Design the axle that carries the two load wheels of a hoist trolley's bogie, inside a ceiling rail. Sizes are from the bogie's middle.
- It passes through an 8 mm reamed hole in an aluminium block 19.05 wide, and through the steel post within it, 14 in diameter, which it also locks in place. The trolley hangs from this post.
- On each side follow a loose spacer 4 thick and a wheel bearing with 8 bore, 11 wide.
- The tunnel's walls stand 28.7 to each side.
- When the patient pulls aside, one wheel is pushed up with 1,940 N, 21 from the middle, and the other down with 940 N.
- Wheels must come off for service with hand tools.
- 800 a year.

Bending at the post's face settles the steel, since the trolley hangs from the post and the block only rides along. The lever is 21 − 7 = 14 mm, so 1,940 N gives 27 N m. On an 8 mm axle that is about 540 MPa, too much for mild steel, so I use tempered 42CrMo4, which yields at about 900 MPa.

The axle is turned and then ground to 7.99 mm in one pass, since block, post and both bearings share that diameter.

An E-clip in a 6 mm groove keeps each wheel on and comes off with a screwdriver. The grooves lie 24.6 mm out, beyond the bearings, so they don't weaken the loaded length. They leave 0.05 mm of float a side. Another 1.5 mm of shaft backs each clip. The whole is 53.65 mm long and clears the tunnel by 1.9 mm at each end.

The model, in CadQuery:

```python
"""Wheel axle."""

import cadquery as cq

LOAD_BEARING = "30-8"
BOGIE_W = 19.05
SPACER_H = 4
AXLE_D = 8
WHEEL_Y = BOGIE_W / 2 + SPACER_H  # the inner face of a load wheel's bearing
CLIP_PLAY = 0.1
LEAD_IN = 0.4
BEARINGS = {"608": (8, 22, 7, 12.5), "30-8": (8, 22, 11, 12.5), "6803": (17, 26, 5, 19.9), "6804": (20, 32, 7, 23.8), "6903": (17, 30, 7, 21.2)}  # bore, outside, width, inner ring
E_CLIPS = {6: (12, 0.7), 8: (16, 1)}  # DIN 6799 by groove: outside, thickness


def clip_groove(size):
    return size, E_CLIPS[size][1] + 0.05


WHEEL_CLIP = WHEEL_Y + BEARINGS[LOAD_BEARING][2] + CLIP_PLAY / 2
GROOVE_D, GROOVE_W = clip_groove(6)
WHEEL_END = WHEEL_CLIP + GROOVE_W + 1.5

groove = (
    cq.Workplane("XY", origin=(0, 0, WHEEL_CLIP))
    .circle(AXLE_D)
    .circle(GROOVE_D / 2)
    .extrude(GROOVE_W)
)

axle = (
    cq.Workplane("XY")
    .cylinder(2 * WHEEL_END, (AXLE_D - 0.01) / 2)
    .faces("|Z")
    .edges()
    .chamfer(LEAD_IN)
    .cut(groove)
    .cut(groove.mirror("XY"))
)

result = axle
```
